A small classroom robot drives on two of these wheels, each pushed straight on to a gear motor's shaft. Datum: the tyre's middle plane, outward positive.

- Shaft: 3 mm, with one flat that leaves 2.5 mm. The flat starts at -7.0 and the shaft ends at +2.0. The gearbox's bush ends at -7.2.
- The circuit board's edge is at -5.7, from 5 to 6.6 mm below the axis.
- Tyre: rubber, 9 wide, bore 36.4, with an inner groove at the middle for a rib 2.4 wide and 0.9 high.
- Stall torque 0.033 N m, either way. Up to 33 N across the shaft when someone leans on the robot.
- It goes on by hand press without glue or screws, and stays on when the robot, 3.5 N, is lifted by it.
- Pupils plug 4.8 mm toy-brick pins into its face.
- 60,000 needed each year.

The hub is the hard part: a plain plastic bore that is tight all round either splits or slips. I make the sleeve 0.08 mm tight across the flat only and slit it opposite the flat. Its jaws stand free in a relief and spring open, pressing the shaft on the flat. Two spokes and the web back the flat. Over 8.4 mm of length, stall torque presses with 33 x 3/(8.4 x 1.12²) = 9.4 MPa, which ABS bears. A ledge stops the shaft's end and leaves 0.5 mm between sleeve and bush. The hold against pulling off is to be tested.

The rim is 37.2 mm, so the tyre stretches by 2 % and its groove sits on the rib. The rim's back stays 1.2 mm clear of the board.

ABS moulds this in two halves that part at the middle plane. Six forked spokes of 1.3 mm and a 1.4 mm web keep the walls thin. Three of the six bosses on the face take brick pins.

CAD program (CadQuery, mm):

```python
"""Wheel. The mould parts at z = 0, the middle of the rim; the domed face looks to +z."""

from math import cos, radians, sqrt, tan
import cadquery as cq

SIDES = (1, -1)  # the two arms of a spoke's fork
DRAFT, SHUT_OFF = 0.6, 3  # degrees: on moulded walls, and where a mould's halves close on each other
TYRE_W = 9
TRACK = 90
RIM_D, RIM_BORE, DOME_H = 37.2, 33.8, 2
BEAD_W, BEAD_H = 2.4, 0.9  # rib that keeps the tyre on
HUB_D, HUB_BACK, HUB_BORE, HUB_SLIT = 6, 6.7, 3.4, 1.2
SLEEVE_D, SLEEVE_ROOT, SLEEVE_RELIEF, SLEEVE_GRIP = 5.2, 4, 1, 0.08  # the slit D sleeve is tight across the flat only: its jaws spring open and press the shaft on the flat
LEDGE_Y, LEDGE_T = 0.6, 1  # the shaft's end stops on a ledge over the flat
SPOKES, SPOKE_T, SPOKE_FORK, POCKET_R, POCKET_FLOOR_R, POCKET_DRAFT, WEB_T = 6, 1.3, 30, 0.65, 0.4, 0.8, 1.4
BOSS_CIRCLE_R = 10.3
BRICK_HOLE = 4.8
BRICK_BOSS_D, BRICK_COLLAR_D, BRICK_COLLAR_H = 7.8, 5.7, 0.8
SMALL_BOSS_D, SMALL_BOSS_HOLE = 4.8, 2.2
SHAFT_D = 3
SHAFT_FLAT = 2.5
SHAFT_L = 10
MOTOR_X = 37  # the gearbox's front
SHAFT_END = MOTOR_X + SHAFT_L - TRACK / 2  # past the middle of the wheel


def turn(angle):
    """A turn about the wheel's axis."""
    return cq.Location((0, 0, 0), (0, 0, 1), angle)


def drafted(outline, height, draft):
    """A solid from a level outline up (or down) to height, its walls leaning in by draft degrees."""
    end = outline.offset2D(-abs(height) * tan(radians(draft)), "intersection")[0]
    return cq.Solid.makeLoft([outline, end.moved(cq.Location((0, 0, height)))])


def hub_relief():
    """The hollow in the wheel's back that parts the sleeve's jaws from the web and the spokes"""
    depth, lean = SLEEVE_ROOT + TYRE_W / 2, radians(180 / SPOKES)
    r = SLEEVE_D / 2 + SLEEVE_RELIEF
    relief = cq.Solid.makeCone(r + depth * tan(radians(SHUT_OFF)), r, depth, cq.Vector(0, 0, SLEEVE_ROOT - depth))
    # behind the flat, two spokes and the web carry the sleeve over their whole depth
    (x1, y1), (x2, y2) = [(y * tan(lean) + SPOKE_T / 2 / cos(lean), y) for y in (SHAFT_D / 2, HUB_D)]
    corners = [(x1, y1), (x2, y2), (-x2, y2), (-x1, y1)]
    carrier = cq.Wire.makePolygon([cq.Vector(x, y, SLEEVE_ROOT) for x, y in corners], close=True)
    return cq.Workplane(obj=relief).cut(cq.Workplane(obj=drafted(carrier, -depth, DRAFT)))


half, top = TYRE_W / 2, TYRE_W / 2 + DOME_H
lean = half * tan(radians(DRAFT))
rim_r = RIM_D / 2 - lean
dome_r = (rim_r**2 + DOME_H**2) / (2 * DOME_H)


def dome_z(r):
    """The height of the domed face at r from the axis."""
    return top - dome_r + sqrt(dome_r**2 - r**2)


wheel = (
    cq.Workplane("XZ")
    .polyline([(0, SHAFT_END), (0, -half), (rim_r, -half), (RIM_D / 2, -BEAD_W / 2),
               (RIM_D / 2 + BEAD_H - lean, -BEAD_W / 2 + 0.3), (RIM_D / 2 + BEAD_H, 0), (RIM_D / 2 + BEAD_H - lean, BEAD_W / 2 - 0.3),
               (RIM_D / 2, BEAD_W / 2), (rim_r, half)])
    .threePointArc((rim_r / 2, dome_z(rim_r / 2)), (HUB_BORE / 2, dome_z(HUB_BORE / 2)))
    .lineTo(HUB_BORE / 2 - lean / 2, SLEEVE_ROOT)
    .lineTo(HUB_BORE / 2 - lean, SHAFT_END)
    .close()
    .revolve(360, (0, 0, 0), (0, 1, 0))
)

# what the hub, the bosses and the forked spokes leave open
bosses = [turn(i * 360 / SPOKES) * cq.Location((BOSS_CIRCLE_R, 0, 0)) for i in range(SPOKES)]
arms = [boss * cq.Location((-BOSS_CIRCLE_R / 2, 0, 0)) for boss in bosses]
arms += [boss * turn(s * SPOKE_FORK) * cq.Location((BOSS_CIRCLE_R / 2, 0, 0)) for boss in bosses for s in SIDES]
pockets = (
    cq.Sketch()
    .circle(RIM_BORE / 2)
    .circle(HUB_D / 2, mode="s")
    .push(arms)
    .rect(BOSS_CIRCLE_R, SPOKE_T, mode="s")
    .reset()
    .push(bosses[1::2])
    .circle(BRICK_BOSS_D / 2, mode="s")
    .reset()
    .push(bosses[::2])
    .circle(SMALL_BOSS_D / 2, mode="s")
    .reset()
    .clean()
    .vertices()
    .fillet(POCKET_R)
    .reset()
)
floor = WEB_T - half
wheel = wheel.cut(cq.Compound.makeCompound([
    drafted(pocket.outerWire().moved(cq.Location((0, 0, top))), floor - top, POCKET_DRAFT) for pocket in pockets
]))
wheel = wheel.edges(
    cq.selectors.BoxSelector((-RIM_D, -RIM_D, floor - 0.1), (RIM_D, RIM_D, floor + 0.1))
).fillet(POCKET_FLOOR_R)

for start, d in ((360 / SPOKES, BRICK_HOLE), (0, SMALL_BOSS_HOLE)):
    hole = cq.Solid.makeCone(d / 2 - lean, d / 2 + 1.5 * lean, top + half)
    wheel = wheel.cut(
        cq.Workplane("XY", origin=(0, 0, -half))
        .polarArray(BOSS_CIRCLE_R, start, 360, SPOKES // 2)
        .eachpoint(lambda loc: hole.moved(loc), True)
    )
collar = cq.Solid.makeCone(BRICK_COLLAR_D / 2, BRICK_COLLAR_D / 2 + 0.1, DOME_H + BRICK_COLLAR_H)
wheel = wheel.cut(
    cq.Workplane("XY", origin=(0, 0, half + DOME_H / 2 - BRICK_COLLAR_H))
    .polarArray(BOSS_CIRCLE_R, 360 / SPOKES, 360, SPOKES // 2)
    .eachpoint(lambda loc: collar.moved(loc), True)
)
wheel = wheel.cut(hub_relief())

# the sleeve's jaws stand free in the relief
sleeve = (
    cq.Workplane("XZ")
    .polyline([(0, SHAFT_END), (HUB_BORE / 2 - lean, SHAFT_END), (HUB_BORE / 2 - lean / 2, SLEEVE_ROOT), (SLEEVE_D / 2, SLEEVE_ROOT),
               (SLEEVE_D / 2 - (SLEEVE_ROOT + HUB_BACK) * tan(radians(DRAFT)), -HUB_BACK), (0, -HUB_BACK)])
    .close()
    .revolve(360, (0, 0, 0), (0, 1, 0))
)
ledge = (
    cq.Workplane("XY", origin=(0, 0, SHAFT_END))
    .circle(HUB_BORE / 2 + lean)
    .extrude(LEDGE_T)
    .intersect(
        cq.Workplane("XY", origin=(0, LEDGE_Y, SHAFT_END))
        .box(HUB_D, HUB_D, LEDGE_T, centered=(True, False, False))
    )
)
wheel = wheel.union(sleeve).union(ledge)

# N20 D shaft
shaft = (
    cq.Workplane("XY", origin=(0, SLEEVE_GRIP, -HUB_BACK))
    .circle(SHAFT_D / 2)
    .extrude(SHAFT_END + HUB_BACK)
    .cut(
        cq.Workplane("XY", origin=(0, SHAFT_FLAT - SHAFT_D / 2, -HUB_BACK))
        .box(SHAFT_D, SHAFT_D, SHAFT_END + HUB_BACK, centered=(True, False, False))
    )
)
wheel = wheel.cut(shaft)
wheel = wheel.newObject(wheel.faces("<Z").val().innerWires()[0].Edges()).chamfer(0.3)

# opposite the flat, between two spokes
slit_l = SLEEVE_D / 2 + SLEEVE_RELIEF / 2 + 0.2
slit = cq.Workplane("XY", origin=(0, -slit_l / 2, SHAFT_END)).rect(HUB_SLIT, slit_l).val()
for reach in (top, -SHAFT_END - HUB_BACK):
    wheel = wheel.cut(cq.Workplane(obj=drafted(slit, reach, -DRAFT)))

result = wheel
```
